Design the front wall of an outdoor pay station's cabinet, 200 a year, whose side band has an outline of 456 x 640 mm with R20 corners. From the middle of the bottom edge (across, up, in mm) it must admit two M19 push buttons at ±101, 561; a scanner face of 53 x 68 at 0, 554; a note acceptor's mouth of 83 x 29 at -107, 272; and 58 mm paper, falling at 60 degrees, at 106, 353 on the outer face, and let out sound from two speakers with 51 mm seals at ±101, 500. A hood over the notes is held at -156.5 and -57.5, at heights 268 and 316, a visor at 67 and 145, height 362, and a ticket pocket at 70 and 142, heights 274 and 328, all by 2.9 mm screws from inside, and each may be loaded with 100 N.

Buttons, scanner, notes and tickets share this wall, so hole positions matter more than form. One flat laser-cut blank of 1.5 mm DC01 sets them all in one cut. It is cut show face up and welded to the band around its edge.

- Buttons: 19.2 mm holes.
- Scanner: 53.6 x 68.6 mm, 0.3 mm of play a side before coating.
- Note mouth: 84 x 30 mm, 0.5 mm a side.
- Ticket slot: 62 x 10 mm. The paper has 2 mm at each edge, and height for its slanting path.
- Speakers: 20 holes of 2.5 mm each, in rows of 4, 6, 6 and 4. The field is about 36 x 24 mm and lies inside the 51 mm seal, so water that enters stays in front of the speaker. It runs out again by a 4 mm drain hole, 21 mm below each speaker's middle. The lowest sound holes end 11.8 mm below the middle and the opening within the seal reaches 24 mm below it, so without the drain water could stand about 12 mm deep against the cone; below the drain's edge there is room for only 1 mm.
- Hoods and pocket: ten holes of 3.4 mm. The screws come from inside, so none can be undone from the lane.

The model, in CadQuery:

```python
"""Torso front, drawn round its middle, 320 above the brief's datum, with its outer face at y = 0 and x to the right as seen from the lane.
Heights such as BUTTON_Z count from the ground, 470 below that datum."""

import cadquery as cq

SKIN = 1.5
CLEAR = {3: 3.4, 4: 4.5, 5: 5.5, 6: 6.6, 8: 9}  # ISO 273 clearance holes
PLINTH_H = 146
LEGS_H = 324
TORSO_W = 456
TORSO_H = 640
TORSO_R = 20
TORSO_LOW = PLINTH_H + LEGS_H
TORSO_Z = TORSO_LOW + TORSO_H / 2
BUTTON_X, BUTTON_Z, BUTTON_HOLE = 101, 1031, 19.2
SPEAKER_Z, GRILLE_ROWS, GRILLE_PITCH, GRILLE_HOLE = 970, (4, 6, 6, 4), (6.6, 7), 2.5
SPEAKER_DRAIN, SPEAKER_DRAIN_DROP = 4, 21  # hole, and how far below the speaker's middle: within the seal's opening, 48 mm across
SCANNER_Z = 1024
SCANNER_FACE = (53, 68)
NOTE_X, NOTE_Z, NOTE_SLOT = -107, 742, (84, 30)
NOTE_HOOD_W = 110
NOTE_HOOD_CHEEK = 11
NOTE_HOOD_SCREW_Z = (-4, 44)
TICKET_X, TICKET_Z, TICKET_SLOT = 106, 825, (62, 10)  # slot for 58 mm paper
VISOR_W = 86
VISOR_TOP = 839
VISOR_CHEEK = (8, 12)
POCKET_W = 80
POCKET_LOW = 734
POCKET_CHEEK = 8
POCKET_SCREW_Z = (10, 64)  # from its bottom


def both(half, middle=0):
    return middle - half, middle + half


def grid(us, vs):
    return [(u, v) for u in us for v in vs]


def row(count, pitch, middle=0):
    return [middle + (k - (count - 1) / 2) * pitch for k in range(count)]


def holes(d, points):
    return cq.Workplane("XZ", origin=(0, 0, -TORSO_Z)).pushPoints(points).circle(d / 2).extrude(-SKIN)


def rounded(width, height, r, x=0, z=TORSO_Z):
    return cq.Workplane("XZ", origin=(x, 0, z - TORSO_Z)).rect(width, height).extrude(-SKIN).edges("|Y").fillet(r)


NOTE_HOOD_SCREWS = grid(both((NOTE_HOOD_W - NOTE_HOOD_CHEEK) / 2), NOTE_HOOD_SCREW_Z)
VISOR_SCREWS = grid(both((VISOR_W - VISOR_CHEEK[0]) / 2), [-VISOR_CHEEK[1] / 2 - 1])
POCKET_SCREWS = grid(both((POCKET_W - POCKET_CHEEK) / 2), POCKET_SCREW_Z)
FRONT_SCREWS = ([(NOTE_X + x, NOTE_Z + z) for x, z in NOTE_HOOD_SCREWS] + [(TICKET_X + x, VISOR_TOP + z) for x, z in VISOR_SCREWS]
                + [(TICKET_X + x, POCKET_LOW + z) for x, z in POCKET_SCREWS])

grille = [(x, z) for count, z in zip(GRILLE_ROWS, row(len(GRILLE_ROWS), GRILLE_PITCH[1])) for x in row(count, GRILLE_PITCH[0])]
result = (
    rounded(TORSO_W, TORSO_H, TORSO_R)
    .cut(holes(BUTTON_HOLE, grid(both(BUTTON_X), [BUTTON_Z])))
    .cut(holes(GRILLE_HOLE, [(middle + x, SPEAKER_Z + z) for middle in both(BUTTON_X) for x, z in grille]))
    .cut(holes(SPEAKER_DRAIN, grid(both(BUTTON_X), [SPEAKER_Z - SPEAKER_DRAIN_DROP])))  # lets out what comes in at the grille
    .cut(rounded(SCANNER_FACE[0] + 0.6, SCANNER_FACE[1] + 0.6, 1, z=SCANNER_Z))
    .cut(rounded(*NOTE_SLOT, 1, NOTE_X, NOTE_Z))
    .cut(rounded(*TICKET_SLOT, 1, TICKET_X, TICKET_Z))
    .cut(holes(CLEAR[3], FRONT_SCREWS))  # behind the hoods and the pocket
)
```
